One swinging bar locks each double door of a street-side kiosk. It pivots on the left leaf, drops into a catch on the middle post and lies over the right leaf.

The datum is the pivot, a 10 mm pin. To the right of it come:
- the catch, centred at 78 mm. The bar's lower edge rests on it 25 mm below pivot height. Its front leaves 9 mm for the bar, measured from the plane of the pivot's pad.
- the catch's padlock hole, 10.2 mm, at 95 mm and 11 mm below pivot height. The shackle closes underneath.
- a ramp on the right leaf at 156 mm, which the falling bar presses home. Its toe must end up under the bar, so that the leaf cannot be lifted.

Suction of 800 Pa on a 0.88 x 1.79 m leaf is 1260 N. Half of it, 630 N, pulls outward at pivot and ramp alike. Outdoors, worked by hand. 480 a year.

The catch leaves 9 mm, so the bar is 8 mm S235 plate, laser-cut, with 1 mm to spare. It is 50 mm wide, which puts its lower edge on the catch's seat, 25 mm below the pivot, and just over the ramp's toe.

From end to end it measures 200 mm: 22 mm behind the pivot and 178 ahead. It therefore reaches past the ramp at 156 mm. There the end is folded outward as a grip that stands 31 mm in front of the bar, so the hand pushes beyond the point where the ramp resists. That length also lets the short leg lie across the press brake's die.

In a gale both leaves pull outward and the catch holds the middle. Taking the full 78 mm as lever, 630 x 78 / 533 mm³ gives 92 MPa, well under the yield of 235.

Two 10.2 mm holes take the pivot pin and the padlock. The padlock's hole keeps about 9 mm of steel below it, and the shackle closes round that.

The model, in CadQuery:

```python
"""Latch bar. Swings about z, drops into the catch on the mullion and lies over both leaves."""

import cadquery as cq

LATCH_L = 200
LATCH_W = 50
LATCH_PIVOT = 78
LATCH_GRIP, LATCH_R = 35, 12  # long enough to lie across the die
LATCH_PADLOCK = (17, -11)
PIN_HOLE = 10.2
ROD_T = 8

tail, tip = LATCH_PIVOT - LATCH_L / 2, LATCH_PIVOT + (LATCH_L - ROD_T) / 2
half = ROD_T / 2
bend = LATCH_R + half  # radius of the middle line

result = (
    cq.Workplane("XZ")
    .moveTo(tail, -half)
    .lineTo(tip - bend, -half)
    .tangentArcPoint((tip + half, bend), relative=False)
    .lineTo(tip + half, LATCH_GRIP)
    .lineTo(tip - half, LATCH_GRIP)
    .lineTo(tip - half, bend)
    .tangentArcPoint((tip - bend, half), relative=False)
    .lineTo(tail, half)
    .close()
    .extrude(LATCH_W / 2, both=True)
    .edges("|Z")
    .edges("<X")
    .fillet(8)
    .copyWorkplane(cq.Workplane("XY", origin=(0, 0, half)))
    .pushPoints([(0, 0), (LATCH_PIVOT + LATCH_PADLOCK[0], LATCH_PADLOCK[1])])  # pivot, padlock
    .hole(PIN_HOLE)
)
```
